- Closes the bay under a small robot, holds in four AA cells (92 g) and opens only with a screwdriver. 50,000 a year.
- Datum: hull centre on its underside; x forward, y left, z up. Ground at z -7.6.
- Opening: x -55.2 to 66.2, y ±16.5, corner radius 1.7, 1.4 deep. Behind it a round-ended recess 8.8 wide runs to x -64.9.
- Screw boss: face at z 1.4, x -60.5, y 0; screw 2.2 mm, head 4.2 x 1.8.
- Catches: the 1.4 mm hull floor beside the opening has edges facing forward at x 0.4 and 56.4, both sides. Ahead of each is a pocket 8.3 long, out to y ±18.3. Pockets, and the space over the floor for 2.6 mm behind each edge, reach z 3.0.
- Switch knob: x 60.9 to 63.7, y ±2.6, down to z -1.6.
- Cells: 14.5 across, axes at y ±7.4, z 8.8.

One screw has to be enough, so the catches must carry the rest. I give the door four hooks that rise through the pockets and slide back over the hull floor: toes 1.2 mm thick, 0.2 mm above the floor, with a lead-in. The screw then stops the door from sliding forward and holds up its tail end.

To open, it moves 5.5 mm toward the switch knob, so its front edge has a notch 5.6 deep and 6 wide that passes round the knob.

ABS, injection moulded, 1.4 mm thick to lie flush. The cells come within 0.15 mm of it, so the one stiffening rib, 2 mm high, runs between the two rows, where there is room. At the screw the door is 1.5 mm thicker outward. That nearly sinks the head and leaves 1.2 mm of plastic under it. A sunk arrow shows which way to slide, and a shallow field takes a label.

The part in FreeCAD (millimetres):

```python
"""Battery door. Here z = 0 is the ground, 7.6 below the brief's datum; x and y are the brief's."""

import math
import FreeCAD as App
import Part
from FreeCAD import Vector

SIDES = {"left": 1, "right": -1}
DRAFT = 1  # the rib and the well for the screw's head
CLEAR_D = 2.4
PAN_ROOM_D = 4.6
WALL, RIB_T = 1.4, 1
FLOOR_Z = 7.6
FLOOR_TOP = FLOOR_Z + WALL
DOOR_X = (-55, 60.5)
DOOR_Y = 16.3
DOOR_R = 1.5
DOOR_PLAY = 0.2
DOOR_SCREW_X = -60.5
DOOR_TAB_W = 8.4
DOOR_TAB_H = 1.5
DOOR_TAB_FLOOR = 1.2
HOOKS_X, HOOK_L, HOOK_Y, HOOK_T, HOOK_PLAY = (-2, 54), 5, (DOOR_Y + DOOR_PLAY, 18), 1.2, 0.2
HOOK_TOE = 2.4
HOOK_LEAD = 0.4
KNOB_NOTCH = (5.6, 6)
LABEL_X, LABEL_SIZE, LABEL_DEEP, ARROW_AT = 2.2, (16.5, 24), 0.2, (-48, 4)
DOOR_RIB_X, DOOR_RIB_H = (-49, 45), 2


def lean(height, draft=DRAFT):
    return abs(height) * math.tan(math.radians(draft))


def prism(points, direction):
    return Part.Face(Part.makePolygon(points + points[:1])).extrude(direction)


def slot(x0, x1, width, z, height):
    """Upright slot along x, with its round ends centred on x0 and x1."""
    r = width / 2
    edges = [
        Part.LineSegment(Vector(x0, -r, z), Vector(x1, -r, z)),
        Part.Arc(Vector(x1, -r, z), Vector(x1 + r, 0, z), Vector(x1, r, z)),
        Part.LineSegment(Vector(x1, r, z), Vector(x0, r, z)),
        Part.Arc(Vector(x0, r, z), Vector(x0 - r, 0, z), Vector(x0, -r, z)),
    ]
    return Part.Face(Part.Wire([e.toShape() for e in edges])).extrude(Vector(0, 0, height))


plate = Part.makeBox(DOOR_X[1] - DOOR_X[0], 2 * DOOR_Y, WALL, Vector(DOOR_X[0], -DOOR_Y, FLOOR_Z))
plate = plate.makeFillet(DOOR_R, [e for e in plate.Edges if abs(e.Length - WALL) < 1e-6])
tongue = slot(DOOR_SCREW_X, DOOR_SCREW_X + DOOR_TAB_W, DOOR_TAB_W, FLOOR_Z, WALL)

# raised tab for the screw
tab_z = FLOOR_Z - DOOR_TAB_H
tab = slot(DOOR_SCREW_X, DOOR_SCREW_X + 1.5, DOOR_TAB_W, tab_z, DOOR_TAB_H)
tab = tab.makeFillet(1, [e for e in tab.Edges if e.CenterOfMass.z < tab_z + 0.01])

added = [tongue, tab]
for x in HOOKS_X:  # each hook has a foot on the door's edge and a toe with a lead-in
    heel, front, low = x + HOOK_TOE + DOOR_PLAY, x + HOOK_L, FLOOR_TOP + HOOK_PLAY
    hook = [(x, low + HOOK_LEAD), (x + 3 * HOOK_LEAD, low), (heel, low), (heel, FLOOR_TOP), (front, FLOOR_TOP), (front, low + HOOK_T), (x, low + HOOK_T)]
    for side in SIDES.values():
        foot_y = min(side * DOOR_Y, side * HOOK_Y[1])
        added.append(Part.makeBox(front - heel, HOOK_Y[1] - DOOR_Y, WALL, Vector(heel, foot_y, FLOOR_Z)))
        added.append(prism([Vector(a, side * HOOK_Y[0], b) for a, b in hook], Vector(0, side * (HOOK_Y[1] - HOOK_Y[0]), 0)))

# the rib is drawn with its height along y, then stood up
grow = lean(DOOR_RIB_H)
rib = Part.makeWedge(
    DOOR_RIB_X[0] - grow, FLOOR_TOP, -RIB_T / 2 - grow, -RIB_T / 2, DOOR_RIB_X[0],
    DOOR_RIB_X[1] + grow, FLOOR_TOP + DOOR_RIB_H, RIB_T / 2 + grow, RIB_T / 2, DOOR_RIB_X[1],
)
rib.rotate(Vector(0, 0, 0), Vector(1, 0, 0), 90)
added.append(rib)

door = plate.multiFuse(added).removeSplitter()

well_h = FLOOR_TOP - DOOR_TAB_FLOOR - tab_z
well = Part.makeCone(PAN_ROOM_D / 2 + lean(well_h), PAN_ROOM_D / 2, well_h, Vector(DOOR_SCREW_X, 0, tab_z))
screw_hole = Part.makeCylinder(CLEAR_D / 2, WALL, Vector(DOOR_SCREW_X, 0, FLOOR_Z))
notch = Part.makeBox(KNOB_NOTCH[0], KNOB_NOTCH[1], WALL, Vector(DOOR_X[1] - KNOB_NOTCH[0], -KNOB_NOTCH[1] / 2, FLOOR_Z))

# label field and the arrow that shows the way to slide
label = Part.makeBox(LABEL_SIZE[0], LABEL_SIZE[1], LABEL_DEEP, Vector(LABEL_X - LABEL_SIZE[0] / 2, -LABEL_SIZE[1] / 2, FLOOR_Z))
arrow_points = [(-5, -1.5), (2, -1.5), (2, -2.5), (5, 0), (2, 2.5), (2, 1.5), (-5, 1.5)]
arrow = prism([Vector(ARROW_AT[0] + a, ARROW_AT[1] + b, FLOOR_Z) for a, b in arrow_points], Vector(0, 0, LABEL_DEEP))

for tool in (well, screw_hole, notch, label, arrow):
    door = door.cut(tool)

result = door.removeSplitter()
Part.show(result)
```
